Six M6 bolts clamp a tee to a vacuum pump's inlet flange. Nobody can get a spanner in behind that flange, so the nuts must hold themselves while the bolts are driven from the tee's side. Each part serves two neighbouring bolts.

Positions are from the inlet axis and the flange's rear face:

- Bolt holes: six of 6.7 mm, equally spaced on a 58.7 mm circle, in a flange 69.9 mm across.
- Bolts: stainless A4-80, projecting 8 mm from the rear face when tight.
- Inlet tube: 38.1 mm outside diameter, on the axis. The part is slipped in from the side, after the tube is fixed.
- The pump's body begins 24.3 mm behind the flange.

Every bolt is tightened to 6.5 kN to seal a copper gasket. The joint is baked at 400 °C in air and must still unscrew afterwards. At three per pump, 900 are needed each year.

Two threads in one plate stop each other from turning, so no spanner is needed. The holes are 58.7 × sin 30° = 29.35 mm apart.

The tube limits the width. The line between two bolts passes 25.4 mm from the axis, and the tube's surface is at 19.05 mm. A plate 11 mm wide clears it by 0.9 mm; one of 13 mm would hit it. 

The thread is 6 mm long. At 6.5 kN its shear stress is 6500 / (π × 6 × 6 × 0.875) = 66 MPa, against a shear yield of 98 MPa for cold 304L but only about 58 MPa at 400 °C. In 304L the thread would thus be overloaded by 8 MPa in the bake, so the nut is made of 316Ti (1.4571). Its yield of about 135 MPa at 400 °C gives 0.577 × 135 = 78 MPa in shear. That leaves little to spare, so the bake still needs a test. A 3 mm thread would see 131 MPa.

The outline is laser cut from 6 mm 316Ti plate, which stands the bake without rusting. The web between the two 11 mm collars is then milled to 3 mm, and the holes are drilled and tapped through. The stainless threads are uncoated and may seize, so the same test must show that they still unscrew.

CAD program (FreeCAD, mm):

```python
"""Plate nut, of 316Ti (1.4571): a thread in 304L would yield in the bake.

The origin lies midway between the two bolts, 25.4 mm from the inlet axis,
on the flange's rear face; z points away from the flange.
"""

from math import pi, sin

import FreeCAD as App
import Part
from FreeCAD import Vector

CF_HOLES = 6
CF_CIRCLE = 58.7
BOLT_D = 6
NUT_W, NUT_WEB, NUT_PITCH = 11, 3, CF_CIRCLE * sin(pi / CF_HOLES)
NUT_T = BOLT_D

r, y = NUT_W / 2, NUT_PITCH / 2
slot = Part.Wire([
    Part.LineSegment(Vector(r, -y, 0), Vector(r, y, 0)).toShape(),
    Part.Arc(Vector(r, y, 0), Vector(0, y + r, 0), Vector(-r, y, 0)).toShape(),
    Part.LineSegment(Vector(-r, y, 0), Vector(-r, -y, 0)).toShape(),
    Part.Arc(Vector(-r, -y, 0), Vector(0, -y - r, 0), Vector(r, -y, 0)).toShape(),
])
nut = Part.Face(slot).extrude(Vector(0, 0, NUT_WEB))

centres = [Vector(0, -y, 0), Vector(0, y, 0)]
nut = nut.multiFuse([Part.makeCylinder(r, NUT_T, c) for c in centres]).removeSplitter()
for c in centres:
    nut = nut.cut(Part.makeCylinder(BOLT_D / 2, NUT_T, c))

result = nut
Part.show(result)
```
